Twelve small corner pieces a year, please, six to a robot. They join a 2 mm aluminium lifting plate to the inner faces of the two 5 mm laminate arms that stand square under it.

Datum: the corner line where an arm's inner face meets the plate's underside. Arm and plate each have two 3.4 mm holes, 14 mm from that line and 10 mm apart along it. At one station the plate starts to bend 10 mm from the middle of the hole pair, and your piece must stay clear of the bend.

The plate rests on the arms' edges, so lifting mostly presses the two together. The load hangs out past the arms' tips, though, and levers the plate off them further back. With the drive at its limit, one piece then sees a pull of 90 N. Nuts go on the inside and need room for a spanner.

Two flat faces at a right angle are what stock angle already gives, so each piece is sawn from 20 x 20 x 2 mm aluminium angle in 6063-T6 and drilled. A dozen a year would not repay bending or milling.

The length is 18 mm. That leaves 1 mm to the bend, and 4 mm from each hole's centre to the sawn end. Each leg has two 3.4 mm holes, 14 mm from the heel, which leaves 12 mm from their centres to the other leg's inner face, enough for an M3 lock nut and a spanner.

The pull bends a leg where it meets the other: 90 N x 12 mm over 18 x 2² / 6 = 12 mm³ gives 90 MPa, about half of what this temper yields at.

The part in FreeCAD (millimetres):

```python
"""Wedge bracket."""

import FreeCAD as App
import Part
from FreeCAD import Vector

SIDES = (-1, 1)
CLEAR = {3: 3.4, 4: 4.5}
ANGLE_LEG, ANGLE_WALL, ANGLE_L, ANGLE_HOLE = 20, 2, 18, 14  # brackets are sawn from aluminium angle 20 x 20 x 2
BRACKET_PITCH = 10


def angle_drillings(foot, upright, places):
    """Holes of these diameters in the two legs of an angle."""
    return [hole for z in places for hole in (
        Part.makeCylinder(foot / 2, ANGLE_WALL, Vector(ANGLE_HOLE, 0, z), Vector(0, 1, 0)),
        Part.makeCylinder(upright / 2, ANGLE_WALL, Vector(0, ANGLE_HOLE, z), Vector(1, 0, 0)),
    )]


BRACKET_HOLES = [s * BRACKET_PITCH / 2 for s in SIDES]
BRACKET_DRILLINGS = angle_drillings(CLEAR[3], CLEAR[3], BRACKET_HOLES)

profile = Part.makePolygon([
    Vector(x, y, -ANGLE_L / 2)
    for x, y in (
        (0, 0),
        (ANGLE_LEG, 0),
        (ANGLE_LEG, ANGLE_WALL),
        (ANGLE_WALL, ANGLE_WALL),
        (ANGLE_WALL, ANGLE_LEG),
        (0, ANGLE_LEG),
        (0, 0),
    )
])
angle = Part.Face(profile).extrude(Vector(0, 0, ANGLE_L))

result = angle.cut(BRACKET_DRILLINGS)
Part.show(result)
```
